- Closes the front end of an outdoor robot's welded aluminium tub and carries its bumper. 200 a year.
- Datum: middle of the wall's outer face, level with the floor's upper face.
- Floor: front edge 238 mm wide, then 45° corners that run 53 mm back and 53 mm out.
- Side plates: 8 mm thick, outer faces at ±172, ends 55 mm behind the datum.
- Deck: underside 281 mm up.
- Bumper bracket: four M6 screws at ±30 and ±80, 37 mm up, driven from outside; nobody can hold a nut inside.
- A welded cross brace lies inside, 45 mm up.
- Load: if the bumper snags while the robot reverses, the four screws together pull outward with 1,310 N.
- An M12 cable gland sits in the middle, 129 mm up.
- Rain and spray outside.

The wall is welded on all sides to aluminium, so I use 3 mm 5052, which welds and bends well. One laser-cut strip, 281 mm high, is folded by 45° twice. That leaves no seam at the front corners, only those to the side plates, floor and deck.

The screws need threads that stay put. The holes are 8.7 mm, for self-clinching M6 nuts pressed in from inside.

If the floor's weld alone held the pull, the sheet would bend with 1,310 × 37 N mm on 238 × 3² / 6 = 357 mm³. That is 136 MPa, and 5052 softened by welding yields at about 90. So the wall relies on the brace just above the nuts, which carries the pull across to the folded corners. The gland has a plain 12.2 mm hole and is held by its own nut.

The model, in CadQuery:

```python
"""Front wall. The origin is on the ground under the robot's middle, z up. The wall is drawn at the rear end, its outer face toward +y,
and is turned half round about z to go on at the front; the brief's datum is at (0, 345, 103) here."""

import math
import cadquery as cq

THICK = 3
CLINCH = {4: (5.4, 7.9, 2), 5: (6.4, 8.7, 2), 6: (8.7, 11, 4)}  # self-clinching nuts: hole, body, height
GLAND_HOLE = 12.2
TUB_X = 172
TUB_Y = 345
TUB_CORNER = 53
TUB_Z = 100
WALL_Z, DECK_Z, DECK_T = TUB_Z + THICK, 390, 6
WALL_TOP = DECK_Z - DECK_T
FACE_X = TUB_X - TUB_CORNER
BUMPER_BOLTS = [(x, 140) for x in (-80, -30, 30, 80)]
BUMPER_LEAD_Z = 232


def end_wall():
    """The features that both ends of the tub share, drawn at the rear."""
    inner_x = FACE_X - THICK * math.tan(math.radians(22.5))
    end = THICK * math.sin(math.radians(45))
    right = [
        (inner_x, TUB_Y - THICK),
        (TUB_X - end, TUB_Y - TUB_CORNER - end),
        (TUB_X, TUB_Y - TUB_CORNER),
        (FACE_X, TUB_Y),
    ]
    left = [(-x, y) for x, y in reversed(right)]
    body = (
        cq.Workplane("XY", origin=(0, 0, WALL_Z))
        .polyline(right + left)
        .close()
        .extrude(WALL_TOP - WALL_Z)
    )
    # bends: inner radius THICK, outer radius 2 * THICK
    body = body.faces(">Y[-2]").edges("|Z").fillet(THICK)
    body = body.faces(">Y").edges("|Z").fillet(2 * THICK)

    face = cq.Workplane("XZ", origin=(0, TUB_Y, 0))
    bolts = face.pushPoints(BUMPER_BOLTS).circle(CLINCH[6][0] / 2).extrude(THICK)
    lead = face.center(0, BUMPER_LEAD_Z).circle(GLAND_HOLE / 2).extrude(THICK)
    return body.cut(bolts).cut(lead)


result = end_wall()
```
